Design the face half of a toy robot's ball-shaped head, 74 mm across, which a child turns by hand. 100,000 are needed each year.

Origin at the ball's centre: x sideways, y up, z forward. The seam is z = 0.

1. The rear half has 2.6 mm through-holes at (±18, 23.5) and (±15, -25.5), each in a 5.0 mm socket that reaches 1.2 past the seam.
2. The visor's lens is 48 wide, from y = -9 to 17. Two mouth bars sit at y = -16.4 and -21. Their common flange has an outer radius of 34.95.
3. The eye board's front face is at z = 17.2, with 2.6 mm holes at (±19.3, -15) and (0, 22.7).
4. Ear covers, 40 tall and 26 wide, straddle the seam at x = ±38.6. Their tabs hook in behind the wall.
5. The neck turns in a 19.5 mm bore from y = -47.7 to -44.5, on a rubber ring of 17 mm bore and 1.5 mm cord. Wires pass through it. Above the bore it has a 24 mm opening in the torso's top.
6. A child pushes the crown with 20 N.

Nearly everything in the head locates on this piece, so it is one injection-moulded ABS shell that pulls straight forward from the seam.

The wall is 2 mm, which gives the inner radius of 35 mm that the visor's flange needs. Lens and mouth bars come through their own openings from inside. Three bosses end at z = 17.2 for the eye board. Four more start at the seam and enter the rear half's sockets. All are 4.8 mm with 1.8 mm pilots for 2.3 mm thread-forming screws. Notches and keeper blocks at the seam trap the ears' tabs when the head closes.

Half the neck is moulded on, with a flange below the bore and a ring groove 17 mm across. The groove leaves 1.25 mm for the 1.5 mm cord, and that squeeze gives the friction. With the neck's 13.6 mm wire passage, 20 N sideways at the crown, 86 mm away, bends the neck to 1,720 / 285 = 6 MPa. From front or back it is worse: the neck's halves aren't bonded and can slide along the seam, so each takes half the moment on its own section, 860 / 48 = 18 MPa. That is still under half of ABS's strength of about 40 MPa.

A raised face panel, crests and crown grooves are styling.

CAD program (FreeCAD, mm):

```python
"""Head front."""

import math
import FreeCAD as App
import Part
from FreeCAD import Vector

WALL = 2.0
RIB_DRAFT = 0.6
PIN_DRAFT = 0.55
STRAIGHT_PIN = 5.9
PLAY = 0.2
BOSS_D = 4.8
PILOT_D = 1.8
GROOVE_W = 2.0
TAB_W, TAB_T, TAB_L = 6.0, 1.4, 1.5  # tabs of the trim
HEAD_Z = 241.5
HEAD_R, FACE_STEP = 37, 0.7
CRESTS = ((34.4, 5.5, 10), (35.3, 3, 19.5))  # radius, lift of the centre, half width
FACE = ((0, -26.5, 40), (23, -21.5, 8), (28.5, -8, 14), (28.5, 15, 9), (0, 22.5, 50))
VISOR = ((24, -9, 4), (24, 12.5, 7), (0, 19, 55))
MOUTH_BARS = ((13.7, -16.4, 3.4, 0.7), (8.5, -21, 2.4, 0.3))  # half length, height of the middle, width, rise of the ends
CROWN_PITCH, CROWN_GROOVES = 2.2, (30.5, 31.3, 32.3, 33.5)  # lower ends, from the middle outward
EAR = ((11.5, -17.5, 2), (13, -13.5, 1), (9.8, -10.5, 1), (14.8, 0, 15), (9.8, 10.5, 1), (13, 13.5, 1), (11.5, 17.5, 2), (0, 21.5, 24), (0, -21.5, 24))
EAR_TOP = 38.6
EAR_HALF = 20.1
EAR_TAB = 10.6
HEAD_SCREWS = ((18, 23.5), (15, -25.5))
EYE_BOARD_Z = 17.2
EYE_SCREWS = ((19.3, -15), (-19.3, -15), (0, 22.7))
NECK_R, NECK_JOURNAL, NECK_RING = 11.8, 9.55, 17
NECK_SEAT = (193.8, 197)  # the torso's bulkhead


def tan(degrees):
    return math.tan(math.radians(degrees))


def outline(corners, grow=0.0, z=0.0):
    """A closed wire through corners (x, y) or (x, y, radius), larger all round by grow."""
    points = [Vector(c[0], c[1], z) for c in corners]
    hand = math.copysign(1, sum(a.cross(b).z for a, b in zip(points, points[1:] + points[:1])))
    bends = []
    for before, here, after, corner in zip(points[-1:] + points[:-1], points, points[1:] + points[:1], corners):
        come, go = (here - before).normalize(), (after - here).normalize()
        turn = math.atan2(come.cross(go).z, come.dot(go))
        tip = here + (come + go).cross(Vector(0, 0, hand)) * (grow / (1 + come.dot(go)))
        radius = max(corner[2] + grow * hand * math.copysign(1, turn), 0.2) if corner[2:] and corner[2] else 0
        lead = radius * math.tan(abs(turn) / 2)
        middle = tip + (go - come).normalize() * (radius * (1 / math.cos(turn / 2) - 1))
        bends.append((tip - come * lead, middle, tip + go * lead, radius))
    edges = []
    for (begin, middle, finish, radius), following in zip(bends, bends[1:] + bends[:1]):
        if radius:
            edges.append(Part.Arc(begin, middle, finish).toShape())
        edges.append(Part.LineSegment(finish, following[0]).toShape())
    return Part.Wire(edges)


def prism(corners, tip, root, draft=RIB_DRAFT, grow=0.0, at=None):
    """An outline drawn along Z. It has its size at the level at (else at its tip), and widens toward its root."""
    slope, at = tan(draft) * math.copysign(1, root - tip), tip if at is None else at
    if not draft:
        return Part.Face(outline(corners, grow, tip)).extrude(Vector(0, 0, root - tip))
    return Part.makeLoft([outline(corners, grow + slope * (z - at), z) for z in (tip, root)], True, True)


def post(place, d, tip, root, draft=RIB_DRAFT):
    """A round boss along Z: d across at its tip, wider toward its root."""
    base, length = Vector(*place, tip), root - tip
    cone = Part.makeCone(d / 2, d / 2 + length * tan(draft), length, base)
    return cone.rotated(base, Vector(0, 0, 1), math.degrees(math.atan2(0.8, 0.6)))  # keeps the seam off the axes


def block(x0, x1, y0, y1, z0, z1):
    return Part.makeBox(abs(x1 - x0), abs(y1 - y0), abs(z1 - z0), Vector(min(x0, x1), min(y0, y1), min(z0, z1)))


def rect(x0, x1, y0, y1, radius=0):
    return [(x0, y0, radius), (x1, y0, radius), (x1, y1, radius), (x0, y1, radius)]


def flipped(corners, hand=-1):
    return [(hand * c[0], *c[1:]) for c in corners]


def both(half):
    """A whole outline from its +X half."""
    return [*half, *flipped([c for c in reversed(half) if c[0]])]


def pair(*places):
    return [(hand * x, y) for x, y in places for hand in (1, -1)]


def turned(profile, base, out, up, angle=360):
    """A profile of (radius, height) turned about the direction up, starting from the direction out."""
    points = [base + out * r + up * z for r, z in profile]
    return Part.Face(Part.makePolygon(points + points[:1])).revolve(base, up, angle)


def half_turned(profile):
    """A profile of (radius, height) turned about Y, in front of the seam."""
    return turned(profile, Vector(0, 0, 0), Vector(-1, 0, 0), Vector(0, 1, 0), 180)


def hole(place, d, mouth, bottom, lead=0.35):
    """A cored hole along Z with a lead-in at its mouth; a deep one always narrows toward its bottom."""
    depth = bottom - mouth
    taper = depth * tan(PIN_DRAFT) if depth > STRAIGHT_PIN else 0
    profile = [(0, -0.1), (d / 2 + lead + 0.1, -0.1), (d / 2, lead), (d / 2 - taper, depth), (0, depth)]
    return turned(profile, Vector(*place, mouth), Vector(0.6, 0.8, 0), Vector(0, 0, 1))


def pillars(places, d):
    """Screw bosses from the seam to the wall."""
    return [post(place, d, -1, 45) for place in places]


def pilots(places, depth):
    return [hole(place, PILOT_D, 0, depth) for place in places]


def ring_groove(middle, bore, journal):
    """The corners of a friction ring's groove in a journal's profile."""
    half = GROOVE_W / 2
    return [(journal, middle - half - 0.05), (bore / 2, middle - half), (bore / 2, middle + half), (journal, middle + half + 0.05)]


def keepers(hand, half_height, depth):
    """The blocks in a half shell that take the ear covers' tabs."""
    inner, outer = hand * (EAR_TOP - depth - TAB_T - 1.5), hand * (EAR_TOP + 3)
    return [prism(rect(inner, outer, way * (half_height + 0.3), way * (half_height + TAB_L + 1.3)), -1, 25) for way in (1, -1)]


def tab_slots(hand, half_height, depth):
    gap = 0.1
    reaches = ((TAB_L + gap, -depth + gap), (2 * gap, -depth + min(depth - 1.6, 4.2) + gap))
    inner = hand * (EAR_TOP - depth - TAB_T - gap)
    return [block(inner, hand * (EAR_TOP + top), way * (half_height - 1), way * (half_height + out), -1, TAB_W / 2 + gap) for way in (1, -1) for out, top in reaches]


def ball(radius, past=0.0):
    """Half a ball in front of the seam."""
    return Part.makeSphere(radius, Vector(0, 0, 0), Vector(0, 0, 1), -math.degrees(math.asin(past / radius)), 90, 360)


def crest(radius, lift, half_width, inset=0.0):
    """A ridge over the crown that fades into the forehead and the nape."""
    radius, half_width = radius - inset, half_width - inset / 2
    edge = lift + math.sqrt(radius**2 - half_width**2)
    flank = [(half_width, edge), (half_width + 4, edge - 6), (half_width + 4, lift + 5)]
    points = [Vector(x, y, 0) for x, y in flank + flipped(flank)[::-1]]
    arc = Part.Arc(points[-1], Vector(0, lift + radius, 0), points[0]).toShape()
    section = Part.Face(Part.Wire([*Part.makePolygon(points).Edges, arc]))
    centre, axis = Vector(0, lift, 0), Vector(1, 0, 0)
    if inset:
        section.rotate(centre, axis, -3)
    return section.revolve(centre, axis, 80)


def mouth_bar(half, middle, width, rise):
    radius = width / 2 - 0.1
    return both([(0, middle - width / 2 - rise / 2, 60), (half, middle - width / 2 + rise, radius), (half, middle + width / 2 + rise, radius), (0, middle + width / 2 - rise / 2, 60)])


def ear_outline():
    return [EAR[-1], *EAR[:-1], *flipped(EAR[-3::-1])]


def ear_seat(hand):
    return App.Placement(Vector(hand * EAR_TOP, 0, 0), App.Rotation(Vector(0, 1, 0), 90 * hand))


def neck_bore():
    top, seat = -HEAD_R + 6, NECK_SEAT[1] - HEAD_Z
    narrow, wide = NECK_RING / 2 - 1.7, NECK_R - WALL
    return half_turned([(0, top), (wide, top), (wide, seat + 4), (narrow, seat + 1.8), (narrow, seat - 5.6), (0, seat - 5.6)])


def head_cuts():
    """What the cavity's steel forms, and what the core's steel forms through the wall."""
    ears = [prism(ear_outline(), 3, -14, 0, grow=0.15).transformed(ear_seat(hand).toMatrix()) for hand in (1, -1)]
    ears += [slot for hand in (1, -1) for slot in tab_slots(hand, EAR_HALF, EAR_TAB)]
    return [prism(shape, 18, 42) for shape in (both(VISOR), *(mouth_bar(*bar) for bar in MOUTH_BARS))], ears


def head_half(fittings):
    """Ball, crests and neck, hollow but for the fittings. The neck's flange, ring groove and shoulder turn in the torso's bulkhead."""
    low, high = (y - HEAD_Z for y in NECK_SEAT)
    flange = NECK_JOURNAL + 2.8
    neck = [(0, low - 1.9), (flange, low - 1.7), (flange, low - 0.3), (NECK_JOURNAL, low - PLAY), *ring_groove((low + high) / 2, NECK_RING, NECK_JOURNAL), (NECK_JOURNAL, high + 0.05), (NECK_R, high + 0.15), (NECK_R, -HEAD_R + 4), (0, -HEAD_R + 4)]
    shell = ball(HEAD_R)
    for size in CRESTS:
        shell = shell.fuse(crest(*size)).removeSplitter()
    shell = shell.fuse(half_turned(neck)).removeSplitter()
    face = ball(HEAD_R + FACE_STEP).common(prism(both(FACE), 42, 10, 3, at=22))
    shell = shell.fuse(face).removeSplitter()

    cavity = ball(HEAD_R - WALL, 1)
    cavity = cavity.fuse(crest(*CRESTS[0], WALL + 0.2))
    cavity = cavity.fuse(neck_bore()).removeSplitter()
    cavity = cavity.cut(pillars(pair(*HEAD_SCREWS), BOSS_D))
    cavity = cavity.cut([keeper for hand in (1, -1) for keeper in keepers(hand, EAR_HALF, EAR_TAB)])
    cavity = cavity.cut(fittings)

    shell = shell.cut(cavity)
    for cuts in head_cuts():
        shell = shell.cut(cuts)
    return shell.removeSplitter()


def make_head_front():
    radius, lift, _ = CRESTS[0]
    shell = head_half([post(place, BOSS_D, EYE_BOARD_Z, 40) for place in EYE_SCREWS])
    shell = shell.cut(pilots(pair(*HEAD_SCREWS), 15))
    shell = shell.cut([hole(place, PILOT_D, EYE_BOARD_Z, EYE_BOARD_Z + 6.5) for place in EYE_SCREWS])
    # grooves of the crown patch
    floor = Part.makeSphere(radius - 0.6, Vector(0, lift, 0))
    grooves = []
    for k in range(-3, 4):
        x, foot = k * CROWN_PITCH, CROWN_GROOVES[abs(k)]
        grooves.append(prism(rect(x - 0.5, x + 0.5, foot, 42), 8 + 0.5 * abs(k), 30).cut(floor))
    return shell.cut(grooves).removeSplitter()


result = make_head_front()
Part.show(result)
```
